The exposed circuit board of a hard drive sits 0.75 mm above a bare steel bridge, and something must keep the two from touching electrically. The bridge is flat from x −49.5 to 49.5 mm and from y 29.5 to 72 mm, where its sides bend up. Between x −29 and 29 it runs on to y 80, with slanted shoulders that start at x ±39. The drive is lifted in and out from above by hand, in air warmed by drives of 12 W. Each of 20,000 trays has four such bridges, so 80,000 pieces are needed a year.

Only a thin sheet fits, and it must insulate the flat of the bridge. I use V-0 polycarbonate film, 0.25 mm thick, with adhesive on its underside. That leaves 0.5 mm to the drive, so the film is not rubbed in normal use, yet it is there if the bridge bows upward.

The outline follows the bridge, including the part that runs on to y 80. It ends at x ±49.5, where the side bends begin, because film taken round a bend would tend to lift. At the front it stops 0.8 mm short of the steel edge.

The corners behind that edge are rounded, by 1 mm or 5 mm, which suits a steel-rule die and leaves no sharp tip there to peel from. The two front corners are nearly square.

The model, in CadQuery:

```python
"""Carrier film."""

import cadquery as cq

FILM = 0.25
RAIL_R = 1.6
RAIL_X = 51.1
BRIDGE_Y0 = 29.5
BRIDGE_Y1 = 72
BRIDGE_Y2 = 80


def mirrored(corners):
    """The corners of a right half, then those of the left half."""
    return corners + [(-x, y) for x, y in reversed(corners)]


half = RAIL_X - RAIL_R

film = (
    cq.Workplane("XY")
    .polyline(mirrored([(half, BRIDGE_Y0), (half, BRIDGE_Y1), (39, BRIDGE_Y1), (29, BRIDGE_Y2)]))
    .close()
    .extrude(FILM)
)
film = film.edges("|Z").edges("not(<X or >X)").fillet(5)
film = film.edges("|Z").edges("<X or >X").fillet(1)

# The lower edge is trimmed straight, through the corner rounds
trim = cq.Workplane("XY", origin=(0, BRIDGE_Y0, 0)).box(2 * RAIL_X, 0.8, FILM, centered=(True, False, False))

result = film.cut(trim)
```
